Once a resolver's stator has been turned to its electrical zero, it must stay there. The stator is a ring 52 mm across, its edge broken by 0.5 mm. Taking its rear face as zero, four bosses with M4 threads stand round it at radius 32.5 on the diagonals, 0.4 mm lower. A pin spanner reaches two holes in that face, at radius 21.5 on one diagonal, while the clamp is in place but loose. An earth terminal begins 42 mm from the axis. The resolver itself brings almost no torque, but robot motion shakes it, and the place warms up with the motor. 3,000 motors a year need one each.

A rigid ring would need the step of 0.4 mm held closely, or it would either rattle or strain the resolver. A spring ring takes up the scatter: 0.8 mm strip of stainless 301, laser-cut flat, with no bends to make or check.

It is 78 mm across, 3 mm clear of the earth terminal, with a 55 mm bore that passes the resolver. Four tabs, 10 mm wide, reach in to radius 23 and overlap the resolver's flat face by 2.5 mm. They sit midway between the screws. When those pull the ring down onto the bosses, the spans between them bend by the 0.4 mm and press the tabs on.

The spanner's holes lie on a diagonal, where there is no tab, so the stator can be turned with the screws just slack and then locked. The clamping force is to be measured.

The model, in CadQuery:

```python
"""Resolver clamp, flat as cut. z = 0 is its underside, which lies on the bosses, 0.4 below the resolver's rear face."""

import math
import cadquery as cq

DIAGONALS = (45, 135, 225, 315)
CLEAR = {4: 4.5, 5: 5.5, 6: 6.6}  # clearance holes
CLAMP_D = 78
CLAMP_BORE = 55
CLAMP_T = 0.8
CLAMP_SCREW_R = 32.5
CLAMP_TAB_R = 23
CLAMP_TAB_W = 10


def polar(r, degrees):
    return r * math.cos(math.radians(degrees)), r * math.sin(math.radians(degrees))


CLAMP_BOLTS = [polar(CLAMP_SCREW_R, a) for a in DIAGONALS]

tabs = (
    cq.Workplane("XY")
    .polarArray(CLAMP_TAB_R + CLAMP_TAB_W / 2, 0, 360, 4)
    .rect(CLAMP_TAB_W, CLAMP_TAB_W)
    .extrude(CLAMP_T)
    .edges("|Z")
    .fillet(2)
)

clamp = (
    cq.Workplane("XY")
    .circle(CLAMP_D / 2)
    .circle(CLAMP_BORE / 2)
    .pushPoints(CLAMP_BOLTS)
    .circle(CLEAR[4] / 2)
    .extrude(CLAMP_T)
    .union(tabs)
)

result = clamp
```
